- Holds the upright tether socket behind a crawler's body and leads its wires inside.
- Datum: the socket's axis, at the face it stands on; y rearward, z up.
- Socket: 35 mm flange, 10.9 mm pilot 3 deep, four M3 screws on a 27 mm circle.
- Body: flat rear face at y -23, reaching up to z -19; M4 threads at x ±10.8, z -23 and -41; 11 mm wire way at z -32.
- Two M4 eye bolts with nuts at x ±27.5, y 4, rings centred at z 9, for the lowering line. Worst case: the whole crawler, 191 N, hangs on them nose down.
- Keep clear of two upright eye rings on the body at x ±29.5: y -23 to -8, z -18 to -6.
- Wires run in gas at up to 1.3 bar; outside is sewage, down to 10 m.
- Yearly need: 150.

Two sealed joints at right angles and a pair of lifting points suggest one solid piece, since any joint between them would need another seal. I mill it from a 6061 block and anodise it.

The foot, 32 mm wide, stands against the body. An 11 mm way comes down from the socket and meets a 10 mm way from the front. Each mouth has its own O-ring groove, and the M4 and M3 screws stand outside them.

A wing 10 mm thick carries the eye bolts. Its front edges slant back, because a square wing would run into the body's eye rings.

With the crawler hung nose down, the line pulls rearward at the rings, 55 mm above the foot's lower edge. That is 191 N x 55 mm = 10.5 N m, or about 220 N on each upper screw, little for M4. Their heads are sunk 10 mm, leaving 25 mm under them.

The part in CadQuery (millimetres):

```python
"""Tail block."""

import cadquery as cq

SIDES = (1, -1)  # left, right
PITCH = {1.6: 0.35, 2: 0.4, 2.5: 0.45, 3: 0.5, 4: 0.7, 5: 0.8, 6: 1, 12: 1.75}
CLEARANCE = {1.6: 1.8, 2: 2.2, 2.5: 2.9, 3: 3.4, 4: 4.5, 5: 5.5}
CAP_HEAD = {1.6: (3, 1.5), 2: (3.8, 1.5), 2.5: (4.5, 2), 3: (5.5, 2.5), 4: (7, 3), 5: (8.5, 4)}  # ISO 4762: head, key
GROOVE = {1: (1.5, 0.78), 1.5: (2, 1.15)}  # width and depth of the groove for each O-ring cord
EYE_D = 4
TAIL_Y = 180
SOCKET_Y = 203
WING_T = 10
WING_EYE = (27.5, 4)
WING = [(7, -18), (34, 0), (34, 9), (14, 20)]
FOOT_HALF, FOOT_REAR, FOOT_BOTTOM, TAIL_WAY_Z, TAIL_WAY_D = 16, 12, -46, -32, 11
SOCKET_PCD = 27

FOOT_FRONT = TAIL_Y - SOCKET_Y
TAIL_CORD_D, SOCKET_CORD_D = 16.5, 17.5
GROOVE_W, GROOVE_DEPTH = GROOVE[1.5]

# Threads are drawn at their major diameter.
SOCKET_SCREW, SOCKET_GRIP = 3, 6
SOCKET_PITCH = PITCH[SOCKET_SCREW]
SOCKET_THREAD = round(SOCKET_GRIP + 1.5 * SOCKET_PITCH + 0.05, 1)
SOCKET_DEPTH = round(SOCKET_THREAD + 1.5 * SOCKET_PITCH + 0.1, 1)

top = cq.Workplane("XY")
front = cq.Workplane("XZ", origin=(0, FOOT_FRONT, TAIL_WAY_Z))
rear = cq.Workplane("ZX", origin=(0, FOOT_REAR, TAIL_WAY_Z))

tail_wing = (
    cq.Workplane("XY")
    .polyline(WING + [(-x, y) for x, y in WING[::-1]])
    .close()
    .extrude(-WING_T)
    .edges("|Z")
    .fillet(4)
)

tail_foot = (
    cq.Workplane("XY", origin=(0, 0, -WING_T))
    .center(0, (FOOT_FRONT + FOOT_REAR) / 2)
    .rect(2 * FOOT_HALF, FOOT_REAR - FOOT_FRONT)
    .extrude(FOOT_BOTTOM + WING_T)
    .edges("|Z")
    .fillet(1)
)

tail = tail_wing.union(tail_foot)

# O-ring grooves
tail = (
    tail.copyWorkplane(top)
    .circle(SOCKET_CORD_D / 2 + GROOVE_W / 2)
    .circle(SOCKET_CORD_D / 2 - GROOVE_W / 2)
    .cutBlind(-GROOVE_DEPTH)
)
tail = (
    tail.copyWorkplane(front)
    .circle(TAIL_CORD_D / 2 + GROOVE_W / 2)
    .circle(TAIL_CORD_D / 2 - GROOVE_W / 2)
    .cutBlind(-GROOVE_DEPTH)
)

# body screws
tail = (
    tail.copyWorkplane(rear)
    .rarray(2 * 9, 2 * 10.8, 2, 2)
    .cboreHole(CLEARANCE[4], CAP_HEAD[4][0] + 0.4, FOOT_REAR - FOOT_FRONT - 25)
)

# upright way
tail = tail.copyWorkplane(top).cskHole(TAIL_WAY_D, TAIL_WAY_D + 0.8, 90, depth=6 - TAIL_WAY_Z)

# level way
tail = tail.copyWorkplane(front).hole(TAIL_WAY_D - 1, -FOOT_FRONT)

# socket screws
for d, depth in [(SOCKET_SCREW, SOCKET_THREAD), (SOCKET_SCREW - SOCKET_PITCH, SOCKET_DEPTH)]:
    tail = tail.copyWorkplane(top).polarArray(SOCKET_PCD / 2, 0, 360, 4).hole(d, depth)

# eye bolts
tail = (
    tail.copyWorkplane(top)
    .pushPoints([(s * WING_EYE[0], WING_EYE[1]) for s in SIDES])
    .hole(CLEARANCE[EYE_D], WING_T)
)

result = tail
```
